Green must show in a breaker's window when its contacts are open, and only then: with welded contacts it has to stay hidden.

Angles are about the main pivot, from the rearward direction through up; x is across the pole.

- It rides on a red carrier that turns +21.6° from closed to open. The contacts part after the first 7°.
- The window shows 197° to 210.5° at 16 mm radius, x -5 to 0. Its inner face is 16.5 mm in front of the pivot.
- The carrier's red rim, up to 14.8 mm radius, lies behind it and must show when closed.
- The carrier's plate spans x = -5.2 to -2.2. It has a 1.85 mm hole at radius 11.4, 186.6°.
- Permanent fixing without extra parts.
- 200,000 a year.

The angles decide the shape. The green band covers 173° to 189.5° with the contacts closed. After 7° its edge is at 196.5°, still short of the window at 197°, so, seen straight on, welded contacts do not show green unless the carrier is forced half a degree further. Fully open, it covers 194.6° to 211.1° and fills the view.

The band is a shell 1.2 mm thick, from 14.8 to 16 mm radius. It slides past 1.2 to 2.7 mm behind the window and hides the red rim; level with the pivot, above the window, it comes within 0.5 mm of the plane of the window's inner face. It is 5.7 mm wide and ends just beyond the window's edge.

A 1.2 mm web joins it to the carrier's outer face. A single 1.7 mm peg passes through the plate and is heat staked to a 2.7 mm head. The band hugs the carrier's rim, so the flag cannot turn on its one peg. Glass-filled PBT, moulded in green, stakes well and needs no paint.

The web must stay hidden at a slant too, as it lies only 0.2 mm beside the window. If it ran on to 200° at its full radius, it would reach 207° after 7°, and show as a green strip from about 4° to the right, with welded contacts and even with sound ones closed. So it is cut off along the straight line from 189.5° at 16 mm radius to 200° at 9 mm. It stays above the window, and 0.75 mm of it is left below the peg.

With welded contacts, the band's own edge shows from more than about 8° below, and the web's cut edge from below right. The band cannot end much sooner: fully open, it reaches only 0.6° past the window. The window's designer is therefore asked to make the top 1 mm and the left 1 mm of its inner face opaque. This hides the band's edge up to about 33° from below, and the web's up to about 20° from the right; beyond that, green can still show.

CAD program (OpenSCAD, mm):

```openscad
// Flag. Its peg is heat staked over the carrier. It reaches the window only once the arm has left the fixed contact.

$fn = 96;
eps = 0.01;

DRAFT = 0.6;
PLATE_X = -2.2;
PLATE_T = 3;
WIPE = 7;  // play and flexing in the linkage take up about half of it
RIM_R = 14.8;
RIM_FN = 400;
FLAG_T = 1.2;
FLAG_PEG = [-11.3, -1.3];
FLAG_PEG_D = 1.7;
FLAG_HEAD = [2.7, 0.9];  // diameter, height

staked = true;

back = PLATE_X - PLATE_T;
end = staked ? FLAG_HEAD
             : [FLAG_PEG_D, FLAG_HEAD[1] * pow(FLAG_HEAD[0] / FLAG_PEG_D, 2)];

module sector(inner, outer, start, end) {
    reach = 2 * outer;
    intersection() {
        difference() {
            circle(outer, $fn = RIM_FN);
            circle(inner, $fn = RIM_FN);
        }
        polygon([[0, 0], reach * [cos(start), sin(start)], reach * [cos(end), sin(end)]]);
    }
}

// Everything on the +y side of a wall along x, which leans by the draft above z = 0.
module drafted_side(reach, height) {
    top = height + 1;
    rotate([90, 0, 90]) linear_extrude(reach)
        polygon([[0, -1], [reach, -1], [reach, top], [top * tan(DRAFT), top], [0, 0]]);
}

// A sector with the mould's draft from z = 0 up, and a straight root that sinks eps into the web.
module drafted_sector(inner, outer, start, end, height) {
    inset = height * tan(DRAFT);
    reach = 2 * outer;
    intersection() {
        rotate_extrude($fn = RIM_FN)
            polygon([[inner, -eps], [outer, -eps], [outer, 0],
                     [outer - inset, height], [inner + inset, height], [inner, 0]]);
        rotate([0, 0, start]) drafted_side(reach, height);
        rotate([0, 0, end]) mirror([0, 1, 0]) drafted_side(reach, height);
    }
}

module peg() {
    translate([0, 0, -eps]) cylinder(d = FLAG_PEG_D, h = PLATE_T + 2 * eps);
    translate([0, 0, PLATE_T]) cylinder(d = end[0], h = end[1]);
}

// Its lower edge runs straight from the band's end, to stay above the window even with welded contacts.
module web() {
    outer = RIM_R + FLAG_T;
    edge = 196.5 - WIPE;
    difference() {
        sector(9, outer, 173, 200);
        polygon([(outer + eps) * [cos(edge), sin(edge)],
                 (9 - eps) * [cos(200), sin(200)],
                 2 * outer * [cos(210), sin(210)]]);
    }
}

module flag() {
    translate([back, 0, 0]) rotate([90, 0, 90]) union() {
        translate([0, 0, -FLAG_T]) linear_extrude(FLAG_T) web();
        drafted_sector(RIM_R, RIM_R + FLAG_T, 173, 196.5 - WIPE, 5.7);
        translate(FLAG_PEG) peg();
    }
}

flag();
```
